When a robot turns too far, this piece hits a pivoted lever on the base and ends the travel.

It hangs under the turret, 316 mm from the turning axis. Measured down from the turret's milled face: the lever's top is at 28 mm, and the base's surface, which it mustn't touch, at 78. Upward there is a 36 mm socket, 60 deep, with an M10 thread in its floor. The lever pivots 262 mm from the turning axis. At the end of the travel it rests against a lug on the base, at 45° to the radius through its pivot, and the piece presses on its flank 46 mm from the pivot.

The drive can push with 7,840 N m at its peak, and the piece must stay straight under that. In a crash at full speed it should bend before the castings break, and then be easy to renew from below. It works in the open, near weld spatter. We build 300 robots a year, with one in each.

It has to be stronger than the drive and weaker than the castings. The lever pushes back square to its flank, so at 45° the force passes the turning axis at 262 × cos 45° + 46 = 231 mm. Friction aside, the drive pushes with 7,840 / 0.231 = 34 kN. I let the pin hang 67 mm, so the lever meets its last 39 mm and the force acts 47 mm below the socket. That makes 1,600 N m at the mouth. With an 11 mm screw hole through it, a 36 mm section sees 350 N/mm². Unhardened C45 of this thickness yields at about 305, so a pin of it wouldn't stay straight at the drive's peak: the stress is 15% too high. I therefore chose quenched and tempered C45, which yields at 430 in bar up to 40 mm; the drive's peak takes 81% of that. The bar is bought in that state and turned as it is. The pin then bends fully at roughly 69 kN instead of 49, and still bends a long way before it breaks. The socket, the lever and its lug have yet to be checked for those 69 kN.

It is a turned piece, 127 mm long. One M10 screw up its middle holds it. The head sits 35 mm inside the pin's end, clear of the lever, and a fitter reaches it from below. A chamfer at the upper end eases it into the socket.

CAD program (build123d, mm):

```python
"""Stop pin, of quenched and tempered C45. z = 0 is the turret's milled face, and z points down, out of the socket."""

import math
from build123d import *

FIT = 0.04
LEAD = 0.8
CLEAR = {3: 3.4, 4: 4.5, 5: 5.5, 6: 6.6, 8: 9, 10: 11, 12: 13.5, 16: 17.5}
SINK = {5: 10, 6: 11, 8: 14, 10: 17, 12: 20, 16: 26}
STOP_PIN_D = 36
STOP_PIN_LENGTH = 67
STOP_SOCKET = 60
STOP_GRIP = 92


def corners(points):
    """Each corner with the ways to its neighbours, and its radius."""
    spots = [Vector(*p[:2]) for p in points]
    for k, (p, spot) in enumerate(zip(points, spots)):
        yield spot, (spots[k - 1] - spot).normalized(), (spots[(k + 1) % len(spots)] - spot).normalized(), p[2] if len(p) > 2 else 0


def outline(points):
    runs = []
    for spot, a, b, r in corners(points):
        half = math.radians(a.get_angle(b)) / 2
        runs.append((spot + a * (r / math.tan(half)), spot + (a + b).normalized() * (r / math.sin(half) - r), spot + b * (r / math.tan(half)), r))
    edges = []
    for (start, middle, end, r), after in zip(runs, [*runs[1:], runs[0]]):
        if r:
            edges.append(Edge.make_three_point_arc(start, middle, end))
        if (after[0] - end).length > 1e-5:
            edges.append(Edge.make_line(end, after[0]))
    return Face(Wire(edges))


def spin(at, points, mode=Mode.ADD):
    """Revolves an outline of (radius, height) about the plane's normal."""
    section = Plane(at.origin, at.x_dir, at.x_dir.cross(at.z_dir)) * outline(points)
    return revolve(section, Axis(at.origin, at.z_dir), mode=mode)


def machine(cuts):
    add([tool for cut in cuts for tool in cut.tools()], mode=Mode.SUBTRACT)


def eased(points):
    return [tuple(p)[:2] for spot, a, b, c in corners(points) for p in ((spot + a * c, spot + b * c) if c else (spot,))]


def stop_pin_profile():
    r, seat = (STOP_PIN_D - FIT) / 2, STOP_GRIP - STOP_SOCKET
    return eased([(CLEAR[10] / 2, -STOP_SOCKET), (r, -STOP_SOCKET, LEAD), (r, STOP_PIN_LENGTH, 2), (SINK[10] / 2, STOP_PIN_LENGTH, 0.5), (SINK[10] / 2, seat), (CLEAR[10] / 2, seat)])


profile = stop_pin_profile()
cuts = ()

with BuildPart() as part:
    spin(Plane.XY, profile)
    if cuts:
        machine(cuts)

result = part.part
```
